The hydraulic valves of a dredging robot sit in an oil-filled steel box. Its lid is a trough of 4 mm mild steel, turned upside down: 330 wide and 185 high outside, with 5 mm inside radius at its bends and 592 long. Design the piece that closes one end.

The finished lid has to be 600 long. Along its open edge it meets an 8 mm flange frame that goes round the whole lid. A compensator keeps the oil slightly above the water's pressure, and a relief valve limits the difference to 0.7 bar at full flow. No oil may get out and no water in. Painted outside, brackish water, 24 a year.

Pressure sets the thickness. As a strip across the 185 mm height, held only at its edges, the plate carries 0.07 × 185² / 8 = 300 Nmm per mm of width. In 4 mm that is 112 MPa, half of what S235 yields at. In 3 mm it would be 200, with little left for a knock. The other two edges help too.

Four millimetres is also the trough's own sheet, and two such ends bring 592 to 600. They stand against the trough's cut edges, not inside it, so the seam can be welded from outside all round and the length comes out right.

The outline follows the trough: 330 x 185, with 9 mm radii at two corners, which is the bend's 5 plus the sheet. The other two are square, where the flange frame meets them. It is laser-cut and needs no bend or hole.

The model, in CadQuery:

```python
"""Lid end."""

import cadquery as cq

VALVE_LID = (330, 600, 185, 4)


def box_end(size, radius):
    width, _, height, thickness = size
    return (
        cq.Workplane("XY")
        .rect(width, height)
        .extrude(thickness / 2, both=True)
        .edges("|Z and <Y")
        .fillet(radius)
        .translate((0, height / 2, 0))
    )


result = box_end(VALVE_LID, 9)
```
